Two parallel shafts turn a pair of film wheels in opposite directions at equal speed. Each carries one of these gears; a motor pinion drives the first.

Distances along the shaft are from the rear face of its end bearing.

- Shafts 10 in diameter, 36 apart, ending at 21. Each has a flat for an M4 set screw, centred at 6.
- Pinion: module 1.5, 20 degree teeth, 20 of them, 33 from the first shaft, toothed from 11 to 21.
- The bearing's inner ring is 13.8 across; the gear locates against it and must not touch the outer ring, whose bore is 14.
- A plate stands at 22.
- To thread film, the second shaft swings about 2.6 away and back.
- Torque up to 1.44 N m, starting and stopping 15 to 20 times a minute. Greased monthly.
- 600 a year.

Equal speed at 36 mm centres with module 1.5 means 24 teeth on each gear. That also fits the pinion: (20 + 24) x 1.5 / 2 = 33.

The load is small. 1.44 N m at an 18 mm pitch radius is 80 N, and on a tooth 10 wide that is about 16 MPa at the root. C45 therefore needs no hardening. The gear is turned and reamed, hobbed on its own bore so that the teeth run true, and blackened.

A 20 mm hub beside the teeth holds the set screw at 6 from the bearing. Its first millimetre is turned down to 13, so it bears on the inner ring alone. The whole gear is 21 long, which brings the teeth in line with the pinion's and leaves 1 mm to the plate.

With the second shaft swung away, the 39 mm tip circles still overlap by about 0.4, so the teeth find each other again on closing.

CAD program (FreeCAD, mm):

```python
"""Pull gear."""

from math import atan2, cos, pi, radians, sin, sqrt, tan

import FreeCAD as App
import Part
from FreeCAD import Vector

Y, Z, ZERO = Vector(0, 1, 0), Vector(0, 0, 1), Vector(0, 0, 0)
NEAR, FAR = -1, 1  # the two flanks of a tooth
SIDES = (NEAR, FAR)
LEAD_IN = 0.5  # chamfer at both mouths of the bore
MODULE = 1.5
GEAR_TEETH = 24
GEAR_W = 10
GEAR_L = 21
BACKLASH = 0.08
GEAR_SCREW = Vector(0, 10, 6)
PULL_SHAFT_D = 10


def turned(profile):
    """A closed profile of (diameter, height), revolved."""
    points = [Vector(d / 2, 0, z) for d, z in profile]
    return Part.Face(Part.makePolygon(points + points[:1])).revolve(ZERO, Z, 360)


teeth = GEAR_TEETH
bore = PULL_SHAFT_D

pitch_r = MODULE * teeth / 2
base_r, root_r, tip_r = pitch_r * cos(radians(20)), pitch_r - 1.25 * MODULE, pitch_r + MODULE


def flank(r, side):
    roll = sqrt(max((r / base_r) ** 2 - 1, 0))
    angle = (pi * MODULE / 2 - BACKLASH) / (2 * pitch_r) + tan(radians(20)) - radians(20) - roll + atan2(roll, 1)
    return Vector(r * cos(angle), side * r * sin(angle), 0)


edges = []
for s in SIDES:
    curve = Part.BSplineCurve()
    curve.interpolate([flank(base_r + (tip_r - base_r) * k / 5, s) for k in range(6)])
    edges.append(curve.toShape())
edges += Part.makePolygon([flank(base_r, -1), flank(root_r - 0.5, -1), flank(root_r - 0.5, 1), flank(base_r, 1)]).Edges
edges.append(Part.Arc(flank(tip_r, -1), Vector(tip_r, 0, 0), flank(tip_r, 1)).toShape())
tooth = Part.Face(Part.Wire(Part.sortEdges(edges)[0])).extrude(Z * GEAR_W)
tooth.translate(Z * (GEAR_L - GEAR_W))

gear = Part.makeCylinder(root_r, GEAR_W, Z * (GEAR_L - GEAR_W))
gear = gear.multiFuse([tooth.rotated(ZERO, Z, (90 + 360 * i) / teeth) for i in range(teeth)]).removeSplitter()
gear = gear.multiFuse([
    Part.makeCylinder(13 / 2, 1),
    Part.makeCylinder(GEAR_SCREW.y, GEAR_W, Z),
]).removeSplitter()
gear = gear.cut(turned([
    (0, 0),
    (bore + 2 * LEAD_IN, 0),
    (bore, LEAD_IN),
    (bore, GEAR_L - LEAD_IN),
    (bore + 2 * LEAD_IN, GEAR_L),
    (0, GEAR_L),
]))
gear = gear.cut(Part.makeCylinder(4 / 2, GEAR_SCREW.y, GEAR_SCREW, -Y))

result = gear
Part.show(result)
```
